- Carries the three output planets of a gearbox and drives the customer's pulley.
- Datum: mounting face, x = 0, rearward positive.
- Pulley: 14 h7 from x = -28 to -3, 5 x 5 x 20 key, M5 end thread.
- Bearings: 17 x 35 x 10 at x = 0 to 10, inner ring 22 mm across, held both ways; 20 x 42 x 8 at x = 36.2 to 44.2. The front one takes a pull on the shaft, the rear one a push.
- Planets: 15.6 mm across, x = 17.75 to 30.75, on 5 mm pins at 14.4 mm radius, with an 11 x 0.8 mm washer at each end. Each pin's front end tapers to 4.4 mm over its last 1 mm.
- A sun gear, 15.6 mm across, enters from behind. Its nose runs in a 6 x 13 x 5 bearing ending at x = 16.9.
- Surrounding bore: 42 mm, with internal teeth where the planets run.
- Loads: 30 N m, 680 N across the key's middle, 340 N axially.
- 3,000 a year, greased inside.

30 N m puts 694 N on each planet pin. Held at one end, a 5 mm pin would bend to 415 MPa and tilt its planet; held at both, it sees about 120 MPa. So the planet carrier is a 40 mm cage, in one piece with the shaft, turned from toughened 42CrMo4 and ground on its seats.

Three windows, 19 x 14.8 mm, let washers and planets in from the side. Their 3.5 mm corners clear the washers. Pin holes are reamed from behind, through the rear cheek and into the front one, and end at a 1 mm floor, against which the pins are pressed; a 3 mm hole vents each.

The rear is bored to 16.5 mm so that the sun passes, with a 13 mm seat for its nose bearing at the bottom. A 21 mm collar and a snap-ring groove hold the front bearing. Under the keyway, counted as an 11 mm round with the end thread's bore, torsion is about 120 MPa.

The part in CadQuery (millimetres):

```python
"""Output shaft. Shaft and output carrier in one piece; the sun comes in through its rear journal.

Built about Z, which is the brief's x: z = 0 is the mounting face, and Z points rearward.
"""

import math
import cadquery as cq

LEAD = 0.5  # lead-in of seats, spigots and shaft ends
SEAT = 0.008  # a ground seat is this much tight (k5), or free where it must slide (g5)
TIGHT = 0.02  # interference of planet pins and key
PITCH = {3: 0.5, 4: 0.7, 5: 0.8, 8: 1.25}  # ISO metric coarse
TAP_DRILL = {3: 2.5, 4: 3.3, 5: 4.2, 8: 6.8}
OUTPUT_BEARING = (17, 35, 10, 22)  # 6003 NR
CARRIER_BEARING = (20, 42, 8, 27.2)  # 16004
PILOT_BEARING = (6, 13, 5, 8.2)  # 686
SHAFT_D, SHAFT_L, SHAFT_OUT = 14, 25, 28  # h7, takes a pulley or coupling
END_THREAD, END_SINK_D = 5, 6  # draws a pulley on
END_THREAD_L = 12
KEY_W, KEY_L, KEY_DEEP = 5, 20, 3  # DIN 6885 A 5 x 5
KEY_Z = -SHAFT_OUT + SHAFT_L / 2
SNAP_GROOVE = 16.4
SNAP_T = 1.2
COLLAR_D, COLLAR_T = 21, 1.5  # the shaft's shoulder
X_OUTPUT_CARRIER = OUTPUT_BEARING[2] + COLLAR_T
MODULE = 0.6
PLANETS = 3
SECOND_SUN_TEETH = 24
OUTPUT_PLANET_TEETH = 24
OUTPUT_W = 13
OUTPUT_ORBIT = MODULE * (SECOND_SUN_TEETH + OUTPUT_PLANET_TEETH) / 2
PIN_D = 5  # h5, the inner race of the needle cages K5x9x13
WASHER_T = 0.8
FLOAT = 0.1  # end play at each running face
OUTPUT_CARRIER_D, FRONT_CHEEK_T, REAR_CHEEK_T, SUN_ROOM_D = 40, 5.4, 4, 16.5
WINDOW_W, WINDOW_R, WINDOW_FLOOR = 19, 3.5, 4  # each planet goes in from the side
PIN_FLOOR, PIN_VENT_D = 1, 3  # what an output pin is pressed against
PIN_DRILL = 4.8
UNREAMED = 0.5
JOURNAL_SHOULDER_D, CARRIER_GAP = 22, 0.5  # passes a push to the 16004 and keeps the cage off its outer ring
WINDOW_L = 2 * WASHER_T + OUTPUT_W + 2 * FLOAT
X_OUTPUT_STAGE = X_OUTPUT_CARRIER + FRONT_CHEEK_T
X_CAGE_END = X_OUTPUT_STAGE + WINDOW_L + REAR_CHEEK_T
X_CARRIER_BEARING = X_CAGE_END + CARRIER_GAP
X_SHAFT_END = X_CARRIER_BEARING + CARRIER_BEARING[2]
GROOVE_PLAY = 0.1


def stepped(start, *runs, bore=False):
    """A contour [(diameter, z), ...] of runs (diameter, to z, chamfer); each outer corner is chamfered."""
    inward = 2 if bore else -2
    points = []
    for k, (d, end, corner) in enumerate(runs):
        free = [not 0 <= n < len(runs) or (runs[n][0] - d) * inward > 0 for n in (k - 1, k + 1)]
        points += [(d + inward * corner, start), (d, start + corner)] if corner and free[0] else [(d, start)]
        points += [(d, end - corner), (d + inward * corner, end)] if corner and free[1] else [(d, end)]
        start = end
    return [point for point, before in zip(points, [None, *points]) if not before or math.dist(point, before) > 1e-6]


def turned(outside, bore=None):
    """A turned piece, revolved about Z from its half section."""
    bore = bore or [(0, outside[0][1]), (0, outside[-1][1])]
    points = [(d / 2, z) for d, z in outside + bore[::-1]]
    return cq.Workplane("XZ").polyline(points).close().revolve(360, (0, 0), (0, 1))


def polar(radius, angle):
    return radius * math.cos(math.radians(angle)), radius * math.sin(math.radians(angle))


def circle_of(pcd, count, start=0):
    return [polar(pcd / 2, start + k * 360 / count) for k in range(count)]


def drill_depth(thread, depth):
    return depth + 3.5 * PITCH[thread]


def tapped(thread, depth):
    """The sizes of a blind tapped hole, as cboreHole takes them."""
    return TAP_DRILL[thread], thread, depth, drill_depth(thread, depth)


OUTPUT_PINS = circle_of(2 * OUTPUT_ORBIT, PLANETS)


def groove(d, z, width, to):
    """The ring cut by a circlip groove, from its floor to the diameter that it opens on."""
    return turned([(d, z), (d, z + width)], [(to, z), (to, z + width)])


SHAFT_OUTSIDE = stepped(
    -SHAFT_OUT,
    (SHAFT_D, SHAFT_L - SHAFT_OUT, LEAD),
    (OUTPUT_BEARING[0] + SEAT, OUTPUT_BEARING[2], 0.3),
    (COLLAR_D, X_OUTPUT_CARRIER, 0),
    (OUTPUT_CARRIER_D, X_CAGE_END, LEAD),
    (JOURNAL_SHOULDER_D, X_CARRIER_BEARING, 0),
    (CARRIER_BEARING[0] + SEAT, X_SHAFT_END, 0.3),
)
SHAFT_POCKET = stepped(
    X_OUTPUT_STAGE - PILOT_BEARING[2] - LEAD,
    (PILOT_BEARING[1] - 2, X_OUTPUT_STAGE - PILOT_BEARING[2], 0),
    (PILOT_BEARING[1] - SEAT, X_OUTPUT_STAGE, 0.3),
    (SUN_ROOM_D, X_SHAFT_END, 0.3),
    bore=True,
)
SHAFT_GROOVE = (SNAP_GROOVE, -SNAP_T - GROOVE_PLAY, SNAP_T + GROOVE_PLAY)

shaft = turned(SHAFT_OUTSIDE).cut(turned(SHAFT_POCKET)).cut(groove(*SHAFT_GROOVE, COLLAR_D))

front = cq.Workplane(cq.Plane((0, 0, -SHAFT_OUT), (1, 0, 0), (0, 0, -1)))
shaft = (
    shaft.copyWorkplane(front)
    .pushPoints([(0, 0)])
    .cboreHole(*tapped(END_THREAD, END_THREAD_L))
    .pushPoints([(0, 0)])
    .cskHole(END_THREAD, END_SINK_D, 90, END_THREAD_L)
)

cage_l = X_CAGE_END - X_OUTPUT_CARRIER
shaft = (
    shaft.copyWorkplane(cq.Workplane("XY", origin=(0, 0, X_CAGE_END)))
    .pushPoints(OUTPUT_PINS)
    .hole(PIN_D - TIGHT, cage_l - PIN_FLOOR - UNREAMED)
    .pushPoints(OUTPUT_PINS)
    .hole(PIN_DRILL, cage_l - PIN_FLOOR)
    .pushPoints(OUTPUT_PINS)
    .hole(PIN_VENT_D, cage_l)
)

window = (
    cq.Workplane("YZ", origin=(WINDOW_FLOOR, 0, X_OUTPUT_STAGE + WINDOW_L / 2))
    .rect(WINDOW_W, WINDOW_L)
    .extrude(OUTPUT_CARRIER_D / 2)
    .edges("|X")
    .fillet(WINDOW_R)
)
for k in range(PLANETS):
    shaft = shaft.cut(window.rotate((0, 0, 0), (0, 0, 1), k * 360 / PLANETS))

keyway = (
    cq.Workplane("YZ", origin=(SHAFT_D / 2, 0, KEY_Z))
    .slot2D(KEY_L, KEY_W - TIGHT, 90)
    .extrude(-KEY_DEEP)
)
shaft = shaft.cut(keyway)

result = shaft
```
